- Sits on the steering motor of a toy car and drives the first gear wheel.
- Motor shaft: plain steel, 2 mm, reaching 9 mm from the motor's face. A boss takes up the first 1.6 mm.
- The wheel is acetal, 48 teeth, module 0.5, shifted inward by half a module, 3 mm wide. Its near side lies 2.8 mm from the motor's face, its axis 14 mm from the shaft.
- Reduction 6 to 1.
- 8,000 rpm unloaded; 13 mN m at stall, reversing all the time.
- It may not creep along or slip on the shaft.
- 100,000 a year.

Six to one against 48 teeth makes eight teeth, and on a 2 mm shaft that leaves little metal. Unshifted, the roots would come within 0.39 mm of the bore, and the teeth would be undercut. I shift them outward by half a module, which leaves 0.64 mm. The tips are topped slightly so that they keep a flat.

Brass cuts cleanly on a hobbing machine and runs well against acetal. It also holds a press fit that plastic this thin would lose by creeping. The bore is 1.98 mm, 0.02 under the shaft, with a small countersink on the motor's side to start it straight.

The pinion is 4.5 mm long. It starts 0.5 mm clear of the motor's boss and overlaps the 3 mm wheel by at least 0.7 mm on both sides, so it need not be pressed to an exact depth.

The part in CadQuery (millimetres):

```python
"""Steering pinion. z = 0 is its end toward the motor, 2.1 mm from the motor's face; z points away from the motor."""

import math
import cadquery as cq

MODULE, PRESSURE, BACKLASH = 0.5, math.radians(20), 0.06
PINION_L = 4.5
PINION_BORE = 1.98
MOTOR_SHAFT = 2
STEER_PINION = 8
STEER_SHIFT = 0.5


def polar(radius, degrees, at=(0, 0)):
    return at[0] + radius * math.cos(math.radians(degrees)), at[1] + radius * math.sin(math.radians(degrees))


def tip_diameter(teeth, shift):
    """Pinions are topped, so that their teeth keep a land."""
    return MODULE * (teeth + 2 + 2 * shift - 0.6 * max(shift, 0))


def gear_sketch(teeth, shift):
    """Involute teeth of 20 degrees, one of them on +x."""
    pitch = MODULE * teeth / 2
    base, tip, root = pitch * math.cos(PRESSURE), tip_diameter(teeth, shift) / 2, pitch - MODULE * (1.25 - shift)
    thick = MODULE * (math.pi / 2 + 2 * shift * math.tan(PRESSURE)) - BACKLASH

    def half(r):
        roll = math.acos(min(base / r, 1))
        return math.degrees(thick / 2 / pitch + math.tan(PRESSURE) - PRESSURE - math.tan(roll) + roll)

    middle = (base + tip) / 2
    sketch = cq.Workplane("XY")
    for k in range(teeth):
        mid = 360 * k / teeth
        foot = polar(root, mid - half(base))
        sketch = sketch.lineTo(*foot) if k else sketch.moveTo(*foot)
        sketch = (
            sketch.lineTo(*polar(base, mid - half(base)))
            .threePointArc(polar(middle, mid - half(middle)), polar(tip, mid - half(tip)))
            .lineTo(*polar(tip, mid + half(tip)))
            .threePointArc(polar(middle, mid + half(middle)), polar(base, mid + half(base)))
            .lineTo(*polar(root, mid + half(base)))
        )
    return sketch.close()


teeth = STEER_PINION
shift = STEER_SHIFT

bore = cq.Workplane("XY").circle(PINION_BORE / 2).extrude(PINION_L)
lead_in = cq.Workplane(obj=cq.Solid.makeCone((MOTOR_SHAFT + 0.5) / 2, (MOTOR_SHAFT - 0.1) / 2, 0.3))

result = gear_sketch(teeth, shift).extrude(PINION_L).cut(bore).cut(lead_in)
```
